A 34 kg bench instrument stands on four of these, 2,400 a year, and one of them may take half the weight, 170 N, when the instrument is set down on an edge. Taking the underside of its flat steel floor as datum, the bench is 13 mm below; a 4.5 mm hole in the floor leads to a captive M4 thread from 3 to 6 mm above the datum; and a rubber ring, 12 mm bore, 40 mm outside and 2 mm thick, is stuck beneath the foot. The steel floor ends 11 mm outboard of the hole's axis; beyond that edge the lower lip of the plastic side panel carries on, level with it to 0.2 mm. The screw must stay reachable from below with the ring in place, and the foot meets spilled water and 70% ethanol.

With 2 mm of rubber in a 13 mm gap, the foot is 11 mm high. It is a moulded PC-ABS cup with its open side against the floor, so the hollow is hidden and walls stay near 2.5 mm throughout.

The rim is 54 mm across and has a face of about 400 mm². Some 260 mm² of that lies under the steel and the rest under the side panel's lip; 170 N on the steel alone gives 0.65 MPa. At the ring's outer edge, 9 mm beyond the steel, the same load pulls on the screw with 170 x 9 / 11 = 140 N, which an M4 holds easily. A central post takes the M4 screw. Its head sits in a recess, 9 to 10 mm wide and 8.5 mm deep, well clear of the bench and inside the ring's 12 mm bore. The seat under the head is 2.5 mm thick, so an M4 x 10 screw passes right through the captive thread.

The underside is flat to about 43 mm across, which supports the whole 40 mm ring, and a 4 mm radius rounds its outer edge. The side leans inward toward the bench and so releases from the mould.

The model, in build123d:

```python
"""Foot. z = 0 is the bench; the underside of the steel floor is at z = 13."""

from build123d import *

PAN_Z = 13
WALL = 2.5
M4_CLEAR = 4.5
FOOT_D, PAD_T = 54, 2


def spun(points, mode=Mode.ADD):
    """Revolves an outline of (radius, z) about the z axis."""
    with BuildSketch(Plane.XZ) as section:
        Polygon(*points, align=None)
    revolve(section.sketch, Axis.Z, mode=mode)


def edges_at(part, z):
    return part.edges().filter_by(Plane.XY).filter_by_position(Axis.Z, z - 0.01, z + 0.01)


r, floor, seat = FOOT_D / 2, PAD_T + WALL, PAN_Z - WALL
with BuildPart() as foot:
    spun([(r, PAN_Z), (r - 2, PAD_T), (5, PAD_T), (4.5, seat), (M4_CLEAR / 2, seat), (M4_CLEAR / 2, PAN_Z), (7, PAN_Z), (7.5, floor), (r - 4.5, floor), (r - WALL, PAN_Z)])
    fillet(foot.edges().filter_by(GeomType.CIRCLE).group_by(Axis.Z)[0].sort_by(SortBy.RADIUS)[-1], 4)
    fillet(edges_at(foot, floor), WALL / 2)

result = foot.part
```
